Slip clutches in a camera head press friction rings against a gear wheel. This plate backs a ring and turns with the shaft. Each head has three, so 900 a year are needed.

- Shaft: 15.96 mm in diameter, with two flats at 6.5 and 6.8 mm from its axis, on opposite sides.
- Friction ring: 34 mm outside, 16.4 mm inside.
- Clamping force: 1360 N. In one position the plate rests on a shaft shoulder 20 mm in diameter, whose 0.4 mm chamfer leaves a seat of only 19.2 mm. In the other two a disc spring presses on it at 31.5 mm.
- Torque: up to 1.8 N·m per plate, both ways, with as little play on the shaft as can be had.
- The faces are lightly greased and must not rust.
- The plate must slide on by hand.

The hardest case is the small shoulder. The ring presses with 1360 N over its 222π mm², or about 1.95 MPa, and 7.4 mm of plate overhangs the shoulder's seat. Left free to dish, a 2 mm plate sees up to about 203 MPa at its bore, which is only just below the yield of 304, at least 205 MPa. A 1 mm plate would see four times as much and yield, so 2 mm it is. Stainless 304 doesn't rust against the lining.

The outside matches the ring at 34 mm, so the whole lining is backed.

Torque passes through the two flats. A laser edge isn't accurate enough for a close fit, so it leaves stock there and a broach finishes them with 0.02 mm of play across the pair. The round parts of the hole only need to clear the shaft and stay as cut, 0.12 mm larger in radius. The broach's corners run out past the round, so the shaft's edges don't foul. Tumbling takes off the burrs.

CAD program (OpenSCAD, mm):

```openscad
// Clutch plate.

$fn = 96;

SEAT_D = 16;
// distances of the shaft's flats on +x and -x from its axis, and the width of the broach
SEAT_PLUS = 6.5;
SEAT_MINUS = 6.8;
SEAT_BROACH = 10.4;
// across the broached flats; on the laser-cut radius
KEY_PLAY = 0.02;
ROUND_PLAY = 0.1;
CLUTCH_D = 34;
CLUTCH_T = 2;

eps = 0.01;

// Hole for a shaft with two flats. The laser leaves stock on them; the broach takes it off, and its corners run out past the round.
module keyed_hole(d, plus, minus, broach, stock = 0) {
    width = plus + minus + KEY_PLAY;
    middle = (plus - minus) / 2;

    intersection() {
        circle(d / 2 + ROUND_PLAY);
        translate([middle, 0])
            square([width - 2 * stock, 2 * d], center = true);
    }
    if (stock == 0)
        translate([middle, 0])
            square([width, broach], center = true);
}

difference() {
    cylinder(d = CLUTCH_D, h = CLUTCH_T);
    translate([0, 0, -eps])
        linear_extrude(CLUTCH_T + 2 * eps)
            keyed_hole(SEAT_D, SEAT_PLUS, SEAT_MINUS, SEAT_BROACH);
}
```
